Mount a small loudspeaker behind the grille of a talking toy, so that its sound goes out and not round into the head.

The speaker is 36 mm across and 5.5 deep, weighs 9 g, and has a flat front rim 2.4 mm wide. Measure from the grille's axis, with depth backward from the body's axis. The speaker's rim sits at depth 29, because leads rise in front of that.

The grille's holes lie within a circle of 30 mm. The dome's inside there is a ball of 47 mm radius, centred 8 mm below the grille's axis, and runs on below as a nearly straight wall. Two dome bosses for 3 mm screws point down and end 3 mm above the axis, 22 mm to each side, at depth 22.

The toy may fall off a table. We build 50,000 a year.

Sound from the back of the cone cancels the front's if the two can mix, so the speaker needs a duct to the grille. I mould duct, seat and mounting as one piece in black ABS.

The duct is about 31 mm inside. That clears the circle of holes and leaves the speaker's rim a seat. Its end follows the dome with a gap of 0.2 mm: close enough to hold the sound, and it doesn't push the dome outward.

The speaker is glued into a shallow cup, 36.2 mm across at the seat and 2.2 deep, whose sides lean out by 3 degrees to lead it in.

A 1.6 mm plate runs out to both sides and ends in two forks under the bosses. Each fork is slotted for its 3 mm screw, and the slots are open toward the body's axis, so the mould forms them without a side core.

The model, in OpenSCAD:

```openscad
// Speaker holder.

$fn = 96;

WALL = 2;  // shells and decks
THIN = 1.6;  // webs and inner parts
RIB = 1.2;
FINE_DRAFT = 0.75;  // bosses and bores
PLAY = 0.1;  // a side, between pieces that slip together
BIG = 3;
HEIGHT = 154;  // a ball on a cone
HEAD_R = 49;
HEAD_LEAN = 2;
SEAM_Z = 74.5;
SEAM_GAP = 0.1;
GRILLE_Z = 113;
SPEAKER_PLATE = 29;  // from the body's axis
POST = [22, 22];  // the dome's bosses that carry this holder, one on each side
POST_Z = 114.4;  // the height of its forks' underside
SPEAKER_D = 36;
SPEAKER_RIM = 2.4;
EPS = 0.01;

bore = SPEAKER_D - 2 * SPEAKER_RIM;

function lean(height, draft) = abs(height) * tan(draft);

function head_radius(z, inset = 0) =
    (HEAD_R - inset) / cos(HEAD_LEAN) + lean(HEIGHT - HEAD_R - z, HEAD_LEAN);

// A round post or hole along z, d across at its tip and wider at its root.
module taper(d, root, tip, draft = FINE_DRAFT) {
    translate([0, 0, root])
        cylinder(h = tip - root, r1 = d / 2 + lean(tip - root, draft), r2 = d / 2);
}

// An oblong rib that hangs down along z, to size at its root and narrower at its tip.
module pad(length, width, root, tip, draft) {
    slim = 2 * lean(root - tip, draft);
    translate([0, 0, root])
        mirror([0, 0, 1])
            linear_extrude(height = root - tip, scale = [1 - slim / length, 1 - slim / width])
                square([length, width], center = true);
}

// The head's outer body, or the one that lies inset inside it.
module head(inset = 0, foot = SEAM_Z + SEAM_GAP) {
    r = HEAD_R - inset;
    rotate_extrude($fn = 180)
        polygon(concat(
            [[0, foot], [head_radius(foot, inset), foot]],
            [for (a = [HEAD_LEAN : 2 : 90]) [r * cos(a), HEIGHT - HEAD_R + r * sin(a)]]
        ));
}

// The same body as a piece that stands on the grille's plane sees it.
module head_from_grille(inset) {
    rotate([90, 0, 180])
        translate([0, 0, -GRILLE_Z])
            head(inset);
}

// A holder's plate with its two forks, which are screwed to the dome's bosses.
module holder_plate(post, back, thick) {
    x = post[0];
    depth = post[1];
    height = POST_Z + THIN / 2 - GRILLE_Z;
    grow = 2 * lean(EPS, FINE_DRAFT);

    difference() {
        union() {
            translate([0, height - 3, back])
                linear_extrude(height = thick)
                    offset(r = 2)
                        square([2 * x + 7 - 4, 13 - 4], center = true);
            for (side = [-1, 1])
                translate([side * x, height, 0])
                    pad(6.9 + grow, THIN + 2 * lean(back - depth, FINE_DRAFT) + grow,
                        back + EPS, depth - 3, FINE_DRAFT);
        }
        for (side = [-1, 1])
            translate([side * x, 0, depth - 3])
                rotate([90, 0, 0])
                    linear_extrude(height = 20, center = true)
                        hull()
                            for (end = [-3, 3])
                                translate([0, end])
                                    circle(d = BIG + 2 * PLAY);
    }
}

difference() {
    union() {
        intersection() {
            taper(bore + 2 * RIB, SPEAKER_PLATE, HEAD_R);  // the duct to the grille
            head_from_grille(WALL + 0.2);
        }
        holder_plate(POST, SPEAKER_PLATE, THIN);
        // the round of the plate and the rim about the speaker
        translate([0, 0, SPEAKER_PLATE - 2.2])
            cylinder(h = 2.2 + THIN, d = SPEAKER_D + 3.2);
    }
    taper(SPEAKER_D + 2 * PLAY, SPEAKER_PLATE - 2.2 - EPS, SPEAKER_PLATE, 3);
    taper(bore - 0.3, SPEAKER_PLATE - EPS, HEAD_R);
}
```
